Motors travel to the robot factory with their power connector open. Give it a cover that keeps dirt and fingers off the contacts and that the fitter pulls out by hand and throws away.

The connector's mouth is a metal tube with a smooth 35 mm bore and a 40 mm outside; take its end face as datum. The contact pins end 6 mm inside. The outside of the tube carries a thread that must stay free. The cover has to hold by itself through transport, come off without a tool, and be noticed by anyone who is about to plug in the cable. It sees no load and no heat beyond a lorry in summer. 20,000 a year, at the lowest cost that works.

A soft plug fits the smooth bore and leaves the thread alone. LDPE gives enough to grip without a lip or a latch, and it is cheap to mould. It is coloured red, so that nobody overlooks it.

The plug is 5 mm long and ends 1 mm short of the pins. It measures 34.8 mm at its tip, which enters freely, and 35.3 mm at the mouth, which is 0.3 mm tight. Its head is 39.5 mm across, just inside the tube's outside, and stops it at the end face.

Both plug and head are hollow, with walls and floor of about 1.5 mm, so the part cools evenly and flexes as it goes in. A tab, 5 mm high, stands on 120° of the rim for the fitter's fingers. The die parts under the head.

The model, in CadQuery:

```python
"""Protective cap. A plug with a hollow head, and a tab on part of its rim to pull it by."""

import cadquery as cq

BARREL_BORE = 35
CAP_D, CAP_H, CAP_WALL, CAP_PLUG_L, CAP_FIT, CAP_TAPER, CAP_TAB_H, CAP_TAB_ARC = 39.5, 5, 1.5, 5, 0.3, 0.25, 5, 120


def outline(points):
    """A face through corners (u, v) or (u, v, radius); the half section (r, z) of a round piece."""
    corners = [p[:2] for p in points]
    face = cq.Sketch().polygon(corners + corners[:1])
    for u, v, radius in (p for p in points if len(p) == 3):
        face = face.reset().vertices(cq.selectors.NearestToPointSelector((u, v, 0))).fillet(radius)
    return face.reset()


r, plug = CAP_D / 2, (BARREL_BORE + CAP_FIT) / 2
section = [
    (0, -CAP_PLUG_L),
    (plug - CAP_TAPER, -CAP_PLUG_L, 1),
    (plug, 0),
    (r, 0),
    (r - 0.1, CAP_H),
    (r - CAP_WALL, CAP_H),
    (r - CAP_WALL - 0.1, CAP_WALL, 0.4),
    (plug - CAP_WALL, CAP_WALL, 0.6),
    (plug - CAP_WALL - CAP_TAPER, CAP_WALL - CAP_PLUG_L, 0.6),
    (0, CAP_WALL - CAP_PLUG_L),
]
cap = cq.Workplane("XZ").placeSketch(outline(section)).revolve(360, (0, 0, 0), (0, 1, 0))

tab = [(r - 0.15, CAP_H), (r - 0.25, CAP_H + CAP_TAB_H), (r - CAP_WALL + 0.15, CAP_H + CAP_TAB_H), (r - CAP_WALL + 0.05, CAP_H)]
cap = cap.union(
    cq.Workplane("XZ")
    .polyline(tab)
    .close()
    .revolve(CAP_TAB_ARC, (0, 0, 0), (0, 1, 0))
    .rotate((0, 0, 0), (0, 0, 1), 180 - CAP_TAB_ARC / 2)
)

result = cap
```
